- Closes the rear end of a 40 mm air cylinder. Datum: the body's mounting face; heights run into the body.
- Seat: 42.05 bore (42.025 once coated), ending at a step at 7.5 where the 40 mm bore begins.
- A removable retaining ring holds the cap from behind. Its inner face is at 3.75 and it reaches in to about radius 19.
- An O-ring, 39 bore and 1.5 cord, seals against the seat.
- The piston comes back to 8.3, and its bolt head, 8.8 across, to 7.8.
- Pressure: 0 to 0.6 MPa, 60 times a minute, or 833 N on the ring.
- It must come out for seal changes.
- Quantity: 3,000 a year.

The space between step and ring is 3.75, so a disc 3.6 thick drops in with 0.15 to spare. It is turned from 6061-T6 bar and hard anodised.

At 41.9 across it is free in its seat. It has nothing to pull by, so once the ring is off, low air pressure from inside pushes it out. Even 0.1 MPa puts 139 N on it and can shoot it out, so the body is first clamped with its mounting face about 10 mm from a wooden block, which catches the cap. Hands stay clear of the cap and the jaws, and the air is raised slowly from zero. The O-ring groove is 39.6 across its floor and 2 wide, in the middle of the rim. It gives the 1.5 cord about 1.2 of depth, a squeeze of some 20%.

A pocket in the inner face, 11 across and 2 deep, raises the room behind the piston's bolt from 0.45 to 2.45. It leaves a floor of 1.6. Taking the whole disc as that thin and supported at radius 20, the stress is 1.24 × 0.6 × (20 / 1.6)² = 116 MPa, well under the alloy's yield of about 275 MPa. The real disc is thicker over most of its width.

The part in FreeCAD (millimetres):

```python
"""Cap. Origin: the outer face."""

import FreeCAD as App
import Part
from FreeCAD import Vector

EDGE = 0.3  # edge break
CAP_D, CAP_T, CAP_GROOVE_D = 41.9, 3.6, 39.6
CAP_POCKET_D, CAP_POCKET_DEPTH = 11, 2
CORD, CORD_GROOVE_W = 1.5, 2

cap = Part.makeCylinder(CAP_D / 2, CAP_T)
cap = cap.makeChamfer(EDGE, [e for e in cap.Edges if isinstance(e.Curve, Part.Circle)])

groove_base = Vector(0, 0, (CAP_T - CORD_GROOVE_W) / 2)
groove = Part.makeCylinder(CAP_GROOVE_D / 2 + CORD, CORD_GROOVE_W, groove_base).cut(
    Part.makeCylinder(CAP_GROOVE_D / 2, CORD_GROOVE_W, groove_base)
)
cap = cap.cut(groove)

pocket = Part.makeCylinder(
    CAP_POCKET_D / 2, CAP_POCKET_DEPTH, Vector(0, 0, CAP_T - CAP_POCKET_DEPTH)
)
cap = cap.cut(pocket)

result = cap
Part.show(result)
```
